A wheel bearing sits in an open cup and needs something to stop its outer ring from sliding out. Distances run outward from the cup's face.

- Cup: 86 mm outside diameter, with four M6 screw holes on a 75 mm circle at 40, 140, 220 and 320 degrees. The screws also hold the cup to the chassis.
- Bearing: outer ring 62 mm outside and 46 mm inside, flush with the cup's face.
- Hub, turning: 37 mm diameter through the bearing's mouth, then a 60 mm flange that starts 3.2 mm out.
- A turning disc surrounds everything, with a 92 mm bore.

Thrust outward: 250 N, when a ram hits the robot's body on this side and the body drags these wheels after it. The bearing has its own seals. Dry hall with dust. Two a year.

The hub's flange starts only 3.2 mm from the cup, which settles the thickness. A flat ring of 2 mm S235 leaves 1.2 mm of running gap. The load is small: 250 N over four screws is about 63 N each, 8 mm from where the ring presses.

The outside matches the cup at 86 mm and stays 3 mm clear of the turning disc. The bore is 56 mm, so the cap covers 3 mm of the outer ring all round and touches neither the inner ring nor the hub.

A 56 mm bore does not pass over the 60 mm flange. The cap must therefore go onto the hub before the bearing is pressed on. I accept that, since splitting the ring would weaken it for no gain.

It is laser-cut with four 6.6 mm holes, then tumbled to take off the burrs beside the bearing, and oiled.

The model, in CadQuery:

```python
"""Bearing cap. Holds the bearing's outer ring; its four screws also hold the cup to the chassis."""

from math import cos, radians, sin
import cadquery as cq

CLEAR = {3: 3.4, 4: 4.5, 6: 6.6}  # clearance holes of metric screws
HOUSING_D = 86
HOUSING_RELIEF = 56
CAP_THICK = 2
CAP_CIRCLE = 75
CAP_BOLT_ANGLES = (40, 140, 220, 320)


def polar(r, degrees):
    return (r * cos(radians(degrees)), r * sin(radians(degrees)))


CAP_BOLTS = [polar(CAP_CIRCLE / 2, a) for a in CAP_BOLT_ANGLES]

cap = (
    cq.Workplane("XY")
    .circle(HOUSING_D / 2)
    .circle(HOUSING_RELIEF / 2)
    .pushPoints(CAP_BOLTS)
    .circle(CLEAR[6] / 2)
    .extrude(CAP_THICK)
)

result = cap
```
